This pinion drives a machine carriage along a rack, at up to 375 rpm and in both directions. All distances are in front of the gear unit's mounting face.

The rack is straight-toothed, module 2, 20° and 20 mm wide. Its middle is at 33 mm, give or take 3, and its pitch line is 29.2 mm from the shaft's axis. The shaft is 16 h6, from a 19.9 mm shoulder at 4 mm to its end at 47.5. It has a 5 x 5 x 32 key and an M6 thread in its end for a screw and a 26 mm washer. A fixed seal housing ends at 3 mm.

Peak torque is 28.3 N m and must give at least 1,000 N at the rack. The pinion has to pass through a 63 mm bore. It runs in the open with little grease. Fitters replace it on site. We need 2,000 a year.

1,000 N from 28.3 N m allows a pitch radius of 28.3 mm at most. Twenty-eight teeth give 28 mm, and a shift of 0.6 module moves the rack's line out to 29.2. The tips are then 62.4 mm across and clear the bore.

The teeth are 30 mm wide and centred at 33 mm, so the rack stays covered at either end of its tolerance. A 38 mm hub, 14 mm long, fills the distance back to the shaft's shoulder and stops 1 mm short of the seal housing. Its bore has only a 0.3 mm chamfer there, which keeps more of the narrow shoulder in contact. The pinion is 44 mm long, 0.5 more than the shaft's seat, so the washer pulls on the pinion and not on the shaft.

The key carries 28.3 / 0.008 = 3.5 kN over about 27 x 2 mm, or 65 MPa. C45 is enough for that. The teeth are hobbed, then induction-hardened against wear in the open.

The model, in CadQuery:

```python
"""Output pinion. z = 0 is its outer end, 48 mm in front of the mounting face, and Z runs back toward the gear unit."""

import math
import cadquery as cq

PINION_KEY = (5, 3, 2.3)
LEAD_IN = 0.5
PINION_MODULE, PINION_TEETH, PINION_SHIFT = 2, 28, 0.6
PINION_BACKLASH, PINION_FACE, PINION_EDGE, HUB_EDGE = 0.05, 30, 0.5, 0.3
PINION_HUB_D = 38
PINION_HUB_L = 14
PINION_BORE = 16
PINION_L = PINION_FACE + PINION_HUB_L


def polar(radius, angle):
    return radius * math.cos(math.radians(angle)), radius * math.sin(math.radians(angle))


def slope(angle):
    return math.tan(math.radians(angle))


PINION_TIP_D = PINION_MODULE * (PINION_TEETH + 2 + 2 * PINION_SHIFT)


def gear_outline(teeth, module, shift, backlash):
    """Involute teeth of 20 degrees, square to the axis, with one tooth on +X."""
    pitch_r, pressure = module * teeth / 2, math.radians(20)
    base_r, tip_r, root_r = pitch_r * math.cos(pressure), pitch_r + module * (1 + shift), pitch_r - module * (1.25 - shift)
    thickness = module * (math.pi / 2 + 2 * shift * slope(20)) - backlash

    def half_angle(r):
        roll = math.acos(min(base_r / r, 1))
        return math.degrees(thickness / 2 / pitch_r + math.tan(pressure) - pressure - math.tan(roll) + roll)

    radii = [root_r + (tip_r - root_r) * (k / 5) ** 1.5 for k in range(6)]
    step = 360 / teeth
    outline = cq.Workplane("XY").moveTo(*polar(root_r, -half_angle(root_r)))
    for middle in (k * step for k in range(teeth)):
        rising = [polar(r, middle - half_angle(r)) for r in radii]
        falling = [polar(r, middle + half_angle(r)) for r in reversed(radii)]
        outline = (
            outline.spline(rising[1:], includeCurrent=True)
            .threePointArc(polar(tip_r, middle), falling[0])
            .spline(falling[1:], includeCurrent=True)
            .threePointArc(polar(root_r, middle + step / 2), polar(root_r, middle + step - half_angle(root_r)))
        )
    return outline.close()


def pinion_blank_outline():
    """The turned outline and its bore, as (diameter, z) points."""
    tip, edge = PINION_TIP_D, PINION_EDGE
    return [(tip - 2 * edge, 0), (tip, edge), (tip, PINION_FACE - edge), (tip - 2 * edge, PINION_FACE), (PINION_HUB_D, PINION_FACE),
            (PINION_HUB_D, PINION_L - LEAD_IN), (PINION_HUB_D - 2 * LEAD_IN, PINION_L),
            (PINION_BORE + 2 * HUB_EDGE, PINION_L), (PINION_BORE, PINION_L - HUB_EDGE),
            (PINION_BORE, LEAD_IN), (PINION_BORE + 2 * LEAD_IN, 0)]


blank = (
    cq.Workplane("XZ")
    .polyline([(d / 2, z) for d, z in pinion_blank_outline()])
    .close()
    .revolve(360, (0, 0, 0), (0, 1, 0))
)

teeth = gear_outline(PINION_TEETH, PINION_MODULE, PINION_SHIFT, PINION_BACKLASH).extrude(PINION_FACE)
tooth_gaps = cq.Workplane("XY").circle(PINION_TIP_D).extrude(PINION_FACE).cut(teeth)

side, _, room = PINION_KEY
keyway = cq.Workplane("XY").box(PINION_BORE / 2 + room, side, PINION_L, centered=(False, True, False))

result = blank.cut(tooth_gaps).cut(keyway)
```
